Two rollers in each track of a 160 kg mower carry it between the end wheels; design the roller. Its datum is the fixed axle's axis and the track's mid-plane. The track's running face lies 55 mm below the axis, and two rows of guide horns rise from it, 32.5 mm apart at the root and 20 mm high. Two sealed 15 × 35 × 11 mm ball bearings sit symmetrically with 5 mm between them, and spacers press on their inner rings from outside. The top passes through a slot 36 × 104 mm in a plate 29 to 33 mm above the axis. Allow 1.6 kN downward, 900 N sideways from the horns on a bank, 145 rpm, mud and grit. Yearly need: 1,200.

The running face sets the diameter at 110 mm. At the plate's underside the roller is then 93.5 mm long, inside the 104 mm slot. Its width is 30 mm, which leaves 1.2 mm to each row of horns at the root, and 3 mm edge rounds help it back between them.

I choose cast PA6: it runs on rubber and against horns without rusting, and grit wears it slowly. Turning it from sawn discs, one side at a time, needs no mould for 1,200 a year.

Each bearing is pressed into a 34.9 mm seat against a 5 mm land with a 30 mm bore. The land passes the side load to the outer ring: 900 N on 250 mm² is 3.6 MPa. As the spacers hold the inner rings, a bearing can't walk out even if the press fit eases.

Both sides are dished 1.5 mm inside an 11 mm rim, and the bearings finish flush with the dish.

CAD program (OpenSCAD, mm):

```openscad
// Roller.

$fn = 180;
eps = 0.01;

ROLLER_D = 110;
WHEEL_W = 30;
WHEEL_DISH = 1.5;
WHEEL_RIM = 11;
WHEEL_EDGE = 3;
BEARING_6202 = [15, 35, 11];
// pressed in, and trapped between the shoulder and the side spacer
BEARING_SEAT = 34.9;
BEARING_SHOULDER = 30;
SEAT_CHAMFER = 0.5;

d = ROLLER_D;

module wheel() {
    rotate_extrude()
        hull() {
            translate([0, -WHEEL_W / 2])
                square([d / 2 - WHEEL_EDGE, WHEEL_W]);
            for (z = [-1, 1])
                translate([d / 2 - WHEEL_EDGE, z * (WHEEL_W / 2 - WHEEL_EDGE)])
                    circle(WHEEL_EDGE);
        }
}

// dish and bearing seat in the top face
module side_recess() {
    floor_z = WHEEL_W / 2 - WHEEL_DISH;
    seat_depth = BEARING_6202[2];

    translate([0, 0, floor_z])
        cylinder(h = WHEEL_DISH + eps,
                 r1 = d / 2 - WHEEL_RIM - WHEEL_DISH,
                 r2 = d / 2 - WHEEL_RIM + eps);
    translate([0, 0, floor_z - seat_depth])
        cylinder(h = seat_depth + WHEEL_DISH + eps, d = BEARING_SEAT);
    translate([0, 0, floor_z - SEAT_CHAMFER])
        cylinder(h = SEAT_CHAMFER + eps,
                 r1 = BEARING_SEAT / 2,
                 r2 = BEARING_SEAT / 2 + SEAT_CHAMFER + eps);
}

difference() {
    wheel();
    cylinder(h = WHEEL_W + 2 * eps, d = BEARING_SHOULDER, center = true);
    side_recess();
    mirror([0, 0, 1]) side_recess();
}
```
